This is the left half of a survey drone's body shell, joined to its twin on the centre plane round a plywood frame whose side walls have outer faces 50 mm from centre. From the wing root's leading edge on the centre plane: a front ring 131 mm wide sits 82 mm ahead; the wing root (chord 262 mm, nose up 3.5°) ends 112 mm out, with spar sleeves of 18 and 14 mm lying 85 and 165 mm aft, 4.3 mm up and 2.6 mm down, and the wing's plug between them, 126 mm aft and 0.8 mm up; a 22 mm boom leaves aft, 25 mm down; a leg strip 25 mm wide crosses 12.5 mm aft, 87.5 mm down; a camera 62 mm wide drops out between 68 and 122 mm aft, its lens ending 109 mm down, with a cradle that reaches, with its screw, from 63 to 126.5 mm aft and has ears, 87 mm across, between 89 and 101 mm aft; a hatch opens from 52 to 148 mm aft, held by 8 mm magnets 42 and 158 mm aft; an aerial points forward and 20° up from 38 mm ahead, 21 mm up, its jack held by a 2 mm plate; a satellite receiver stands on a 10 mm post 237 mm aft, its underside 31 mm up; and a 12 mm button sits in the side 92 mm aft, 51 mm down. The frame takes the main loads, the shell air load and knocks in dry weather, and 500 are needed a year.

The shell has to be light, thick enough to take knocks, and shaped into the wing. Moulded bead foam gives all three in one piece, where a thin hard shell would need ribs.

The half draws sideways off its core, so every room inside opens toward the centre plane and has draft. The sleeves' holes taper from 2.6 mm wider than the tube inside to a close fit at the root. Only the button's hole is drilled.

The side stands 65 mm from centre, which leaves 15 mm of foam outside the frame. Beside the frame's wall a shallow room thins that to 8 mm to save weight. Over the wing's chord the side flares out to 112 mm, and further rooms hollow this stub.

Underneath, an arch leaves space to screw on the legs. Behind it a rounded bumper stands about 13 mm below the belly, just ahead of the camera's opening, so in a forward slide the foam touches a stone before the lens does. It doesn't guard the lens from straight below: on a vertical landing a stone narrower than the opening, and over 118 mm high from the legs' feet, less what the legs bend, can still reach it.

CAD program (FreeCAD, mm):

```python
"""Port pod half. x: to port from the centre plane; y: aft from the wing root's leading edge; z: up from the legs' feet, with that edge at z = 227."""

import math
import FreeCAD as App
import Part
from FreeCAD import Vector

DRAFT = 1.5  # moulded faces
LEAN = math.tan(math.radians(DRAFT))
GLUE = 0.1  # bond line
PLY = 3
WING_Z, INCIDENCE = 227, 3.5
ROOT_X = 112
SPARS = [(85, 9.5, 16, 410), (165, 7.5, 12, 350)]  # in the wing's frame: y, z, and diameter of the tube that slides in the sleeve; the last figure is not used here
SLEEVE_MORE = 2
POD_ROWS = [(-82, 244, 102, 65, 4.6, 3.2, 0, 65, 232, 214), (-60, 246, 102, 65, 4.6, 3.3, 0.3, 72, 234, 216), (-36, 248, 102, 65, 4.4, 3.4, 0.75, 82, 234, 218),
            (-18, 251, 102, 65, 4.2, 3.5, 1, 96, 234, 220), (-6, 252, 101, 65, 4.2, 3.5, 1, 115, 233, 221), (4, 253, 100, 65, 4.2, 3.5, 1, 134, 236, 221),
            (25, 255, 99, 65, 4.2, 3.5, 1, 140, 244.5, 220), (55, 257, 100, 65, 4.2, 3.5, 1, 140, 249, 218), (90, 257, 106, 64, 4.2, 3.5, 1, 140, 248.5, 216),
            (130, 255, 117, 63, 4.2, 3.4, 1, 140, 244, 214), (170, 251, 132, 60, 4, 3.2, 1, 140, 237, 211.5), (210, 246, 147, 53, 3.6, 2.9, 1, 140, 227.5, 210),
            (245, 241, 159, 45, 3.2, 2.6, 1, 138, 218, 209.5), (262, 238, 165, 41, 3, 2.5, 1, 120, 213.5, 209), (271, 236, 167, 38, 2.9, 2.4, 1, 86, 213.5, 208),
            (288, 233, 172, 33, 2.7, 2.3, 1, 50, 214, 206), (320, 227, 180, 25, 2.4, 2.1, 0.6, 29, 213, 202), (350, 222, 185, 19, 2.1, 2, 0, 19, 212, 200), (367, 219, 188, 15, 2, 2, 0, 15, 211, 200)]
POD_END = POD_ROWS[-1][0]
FRAME_X = 47  # inner faces of the side plates
POD_ROOM = [(-1, [(-82, 236), (-82, 139), (40, 139), (48, 110), (130, 126), (190, 148), (190, 240), (165, 242), (60, 248), (0, 244)]),  # x, outline
            (36, [(-82, 233), (-82, 140), (41, 140), (49, 116), (130, 130), (189, 155), (189, 237.5), (165, 240.5), (60, 246), (0, 242)]),
            (FRAME_X + PLY + GLUE, [(-82, 227), (-82, 140.5), (42, 140.5), (50, 129), (130, 139), (188.5, 170), (188.5, 236), (165, 239), (60, 244), (0, 239)])]
CONE_ROOM = [(-1, [(180, 238), (180, 149), (290, 180), (290, 224), (228, 227), (222, 236)]), (20, [(180, 237), (180, 155), (280, 186), (280, 221), (227, 226), (221, 234.5)]),
             (38, [(180, 235), (180, 168), (232, 186), (232, 218), (226, 223), (218, 230)])]
STUB_ROOMS = [[(45, [(6, -16), (72, -16), (72, 21), (44, 19.5), (6, 12)]), (105, [(16, 2), (70, 2), (70, 19.5), (44, 17.5), (16, 9)])],  # in the wing's frame
              [(30, [(178, -12), (214, -10), (214, 12), (178, 17)]), (104, [(180, 2), (206, 2), (206, 6), (180, 11)])],
              [(24, [(221, -8), (256, -4), (256, 8), (221, 12)]), (76, [(223, 1), (244, 1), (244, 4), (223, 6)])]]
FLANK_ROOM = [(FRAME_X, [(-64, 156), (58, 156), (58, 208), (-64, 208)]), (57, [(-60, 162), (54, 162), (54, 205), (-60, 205)])]  # behind each side plate
BELLY_ARCH = [(-1, [(-64, 90), (-57, 126), (-47, 133), (24, 133), (31, 125), (34, 90)]), (50, [(-66, 90), (-59, 128), (-48, 135), (25, 135), (32, 126), (36, 90)]),
              (70, [(-72, 90), (-63, 136), (-52, 150), (27, 143), (35, 130), (40, 90)])]  # where the legs are screwed on
BUMPER_ROWS, BUMPER_Z = [(35, 102, 8), (36.5, 92, 14), (41, 86, 20), (49, 88, 24), (60, 102, 22)], 108  # under the belly, ahead of the camera: y, bottom, half width; its widest line
INLET = [(-2, 254), (-34, 243.5), (-41, 256)]  # scoop round the aerial's socket
HATCH_WAY, MAGNET_Y, MAGNET = (52, 148), (42, 158), (8, 3)  # the opening reaches from one side plate to the other
FINGER_SCOOP = [(166, 256), (166, 244), (176, 244), (192, 250), (192, 256)]  # under the hatch's rear edge
WHIP_AT = Vector(0, -38, 248)
WHIP_RISE = 20
SMA_NUT = (7.9, 1.8)
ARCH_T = 2
ARCH_NECK = 12
PUCK_Y = 237
PUCK_Z = 258
POST_D = 10
POST_Z = 232
PUCK_LEAD = (172.5, 10)  # y and diameter of its hole in the scoop, which passes its plug
FLOOR_Z = 146
CAMERA_WAY = [(33, 61, 128), (45, 87, 103)]  # in the belly: half width, from, to
BUTTON_AT, BUTTON = (64.4, 92, 176), (12, 10)  # safety button in the port side; its hole passes its plug
LEG_Y = 12.5
LEG_T = 3
LEG_W = 25
BAR_T = 5
LEG_Z = FLOOR_Z - BAR_T - LEG_T / 2
BOOM_Z = 202
BOOM_D = 22
WING = App.Placement(Vector(0, 0, WING_Z), App.Rotation(Vector(1, 0, 0), -INCIDENCE))
WHIP_WAY = Vector(0, -math.cos(math.radians(WHIP_RISE)), math.sin(math.radians(WHIP_RISE)))
JACK = App.Placement(WHIP_AT - WHIP_WAY * (SMA_NUT[1] + ARCH_T), App.Rotation(Vector(1, 0, 0), 90 - WHIP_RISE))  # on the shoulder of the aerial's jack


def curve(poles):
    """A cubic spline drawn by its control polygon."""
    spans = len(poles) - 3
    spline = Part.BSplineCurve()
    spline.buildFromPolesMultsKnots(poles, [4] + [1] * (spans - 1) + [4], [float(k) for k in range(spans + 1)], False, 3)
    return spline.toShape()


def corners(x, points):
    """The corners of a polygon across x, each with the ways to its neighbours."""
    points = [Vector(x, y, z) for y, z in points]
    return [(p, (a - p).normalize(), (b - p).normalize()) for a, p, b in zip(points[-1:] + points[:-1], points, points[1:] + points[:1])]


def shape(x, points, radius=0):
    """A polygon across x, with its corners rounded."""
    if not radius:
        return Part.makePolygon([Vector(x, y, z) for y, z in points + points[:1]])
    arcs = []
    for p, u, v in corners(x, points):
        half = u.getAngle(v) / 2
        reach = radius / math.tan(half)
        middle = p + (u + v).normalize() * (radius / math.sin(half) - radius)
        arcs.append((p + u * reach, middle, p + v * reach))
    edges = []
    for (start, middle, end), following in zip(arcs, arcs[1:] + arcs[:1]):
        edges += [Part.Arc(start, middle, end).toShape(), Part.makeLine(end, following[0])]
    return Part.Wire(edges)


def box_points(u0, u1, v0, v1):
    return [(u0, v0), (u1, v0), (u1, v1), (u0, v1)]


def ruled(rows, radius=0):
    """A solid through outlines given with their x."""
    return Part.makeLoft([shape(x, points, radius) for x, points in rows], True, True)


def tapered(points, height, taper):
    """A convex outline raised from x = -1, narrowing on the way."""
    inset = height * math.tan(math.radians(taper))
    inner = [p + (u + v) * (inset / math.sin(u.getAngle(v))) for p, u, v in corners(0, points)]
    return ruled([(-1, points), (height - 1, [(p.y, p.z) for p in inner])])


def bar(start, end, d, end_d=None):
    """A round bar between two points, tapered if its ends differ."""
    start = Vector(start)
    way = Vector(end) - start
    if end_d:
        return Part.makeCone(d / 2, end_d / 2, way.Length, start, way)
    return Part.makeCylinder(d / 2, way.Length, start, way)


def faired(rows, count, weights=(1,)):
    """Rows at even steps, on curves that pass through the given ones and never overshoot them."""
    steps = [math.hypot(*(w * (v - u) for w, u, v in zip(weights, a, b))) for a, b in zip(rows, rows[1:])]
    rates = [[(v - u) / h for u, v in zip(a, b)] for a, b, h in zip(rows, rows[1:], steps)]
    slopes = [rates[0], *([2 * p * q / (p + q) if p * q > 0 else 0 for p, q in zip(a, b)] for a, b in zip(rates, rates[1:])), rates[-1]]
    out = []
    for i in range(count):
        s, k = i * sum(steps) / (count - 1), 0
        while k < len(steps) - 1 and s > steps[k]:
            s, k = s - steps[k], k + 1
        t, h = s / steps[k], steps[k]
        out.append([(1 + 2 * t) * (1 - t) ** 2 * a + t * (1 - t) ** 2 * h * p + t * t * (3 - 2 * t) * b + t * t * (t - 1) * h * q for a, b, p, q in zip(rows[k], rows[k + 1], slopes[k], slopes[k + 1])])
    return out


def oval(top, bottom, half, above, below, mid=None):
    """Control points (x, z) of half a body section, from the top seam round to the bottom one. above, below: 2 an ellipse, 4 nearly square."""
    mid, poles = (top + bottom) / 2 if mid is None else mid, []
    for angle in (0, 5, 16, 28, 39, 50, 61, 72, 83, 97, 112, 127, 141, 154, 166, 175, 180):
        s, c = round(math.sin(math.radians(angle)), 12), math.cos(math.radians(angle))
        n, high = (above, top - mid) if c > 0 else (below, bottom - mid)
        r = (s**n + abs(c) ** n) ** (-1 / n)
        poles.append((half * r * s, mid + r * abs(c) * (high - math.copysign(half * r * s * LEAN, high))))
    return poles


def half_section(y, poles):
    points = [Vector(x, y, z) for x, z in poles]
    return Part.Wire([curve(points), Part.makeLine(points[-1], points[0])])


def pod_poles(y, top, bottom, half, above, below, share, reach, upper, under):
    """The pod's section, drawn out into the wing root."""
    poles = oval(top, bottom, half, above, below)
    depth, flare, drop = under - poles[9][1], reach - half, top - upper
    root = [(0.55 * half, top - 0.55 * half * LEAN - 0.1 * drop), (0.9 * half + 0.1 * flare, top - half * LEAN - 0.45 * drop), (half + 0.55 * flare, upper + 0.04 * drop), (reach, upper - 1),
            (reach, under + 0.5), (half + 0.35 * flare, under - 1 - 0.04 * depth), (half + 0.02 * flare, under - 0.3 * depth)]
    poles[2:9] = [(x + share * (u - x), z + share * (v - z)) for (x, z), (u, v) in zip(poles[2:9], root)]
    return poles


pod_loft = Part.makeLoft([half_section(row[0], pod_poles(*row)) for row in faired(POD_ROWS, 46, (1, 0, 0, 0, 0, 0, 0, 0.7))], True, False, False, 8)
pod_loft = pod_loft.cut(Part.makeBox(50, 500, 300, Vector(ROOT_X, -100, 0)))


def pod_top(y):
    """Height of the pod's back."""
    line = Part.makeLine(Vector(0.1, y, 0), Vector(0.1, y, 300))
    return max(v.Z for v in pod_loft.common(line).Vertexes)


def magnet_z(y):
    """Where the hatch's magnet meets the pod's."""
    return round(pod_top(y)) - MAGNET[1] - 1


bumper = Part.makeLoft([half_section(y, oval(BUMPER_Z + 4, bottom, half, 2, 2, BUMPER_Z)) for y, bottom, half in faired(BUMPER_ROWS, 10, (1, 1))], True, False, False, 8)
pod = pod_loft.cut(ruled(BELLY_ARCH, 5)).fuse(bumper)

half, (front, back) = FRAME_X + PLY + GLUE, HATCH_WAY
inner, outer = FRAME_X - 2, ROOT_X + 2
rooms = [ruled(room) for room in (POD_ROOM, CONE_ROOM, FLANK_ROOM)]
rooms += [ruled(room).transformed(WING.toMatrix()) for room in STUB_ROOMS]
rooms.append(ruled([(x, box_points(front - more, back + more, 230 - more, 268 + more)) for x, more in ((-1, 1.5), (half, 0))]))  # hatch opening
rooms += [tapered(scoop, 14, 3) for scoop in (INLET, FINGER_SCOOP)]
rooms.append(ruled([(x, box_points(103 - more, 149 + more, 2 - more, 15 + more)) for x, more in ((inner, 2), (outer, 0))], 3).transformed(WING.toMatrix()))  # way to the wing's plug
rooms.append(ruled([(x, box_points(LEG_Y - LEG_W / 2 - more, LEG_Y + LEG_W / 2 + more, LEG_Z - 9 - more, LEG_Z + LEG_T / 2 + more)) for x, more in ((-1, 2), (70, 0.3))]))
for y, z, d, _ in SPARS:
    rooms.append(bar(WING.multVec(Vector(inner, y, z)), WING.multVec(Vector(outer, y, z)), d + SLEEVE_MORE + 2.6, d + SLEEVE_MORE + 2 * GLUE))
rooms.append(bar((0, 260, BOOM_Z), (0, POD_END + 2, BOOM_Z), BOOM_D + 2 * GLUE))
for wide, start, end in CAMERA_WAY:
    rooms.append(ruled([(x, box_points(start - more, end + more, 92 - more, 138 + more)) for x, more in ((-1, wide * LEAN), (wide, 0))]))
rooms.append(bar((0, PUCK_Y, POST_Z), (0, PUCK_Y, PUCK_Z), POST_D + 2 * GLUE))
rooms.append(bar((0, PUCK_LEAD[0], 236), (0, PUCK_LEAD[0], 250), PUCK_LEAD[1]))
for (start, end), d in (((0, 36), 12.6), ((-16, 0), 5.6), ((-40, -16), 4)):  # aerial, its socket and its lead
    rooms.append(bar(WHIP_AT + WHIP_WAY * start, WHIP_AT + WHIP_WAY * end, d))
rooms.append(tapered(box_points(-14, 9, -3.7, ARCH_T + SMA_NUT[1] + 0.7), ARCH_NECK / 2 + 1.7, DRAFT).transformed(JACK.toMatrix()))  # for the jack's collar, the neck of the plate that carries it, and the nut
for y in MAGNET_Y:
    z = magnet_z(y)
    rooms.append(bar((0, y, z - MAGNET[1]), (0, y, z), MAGNET[0] + 2 * GLUE))
    rooms.append(bar((0, y, z), (0, y, z + 8), MAGNET[0] + 4.2))

for room in rooms:
    pod = pod.cut(room)

button_start = Vector(*BUTTON_AT) + Vector(1, 0, 0)
pod = pod.cut(bar(button_start, button_start - Vector(18, 0, 0), BUTTON[0] + 2 * GLUE))

result = pod.removeSplitter()
Part.show(result)
```
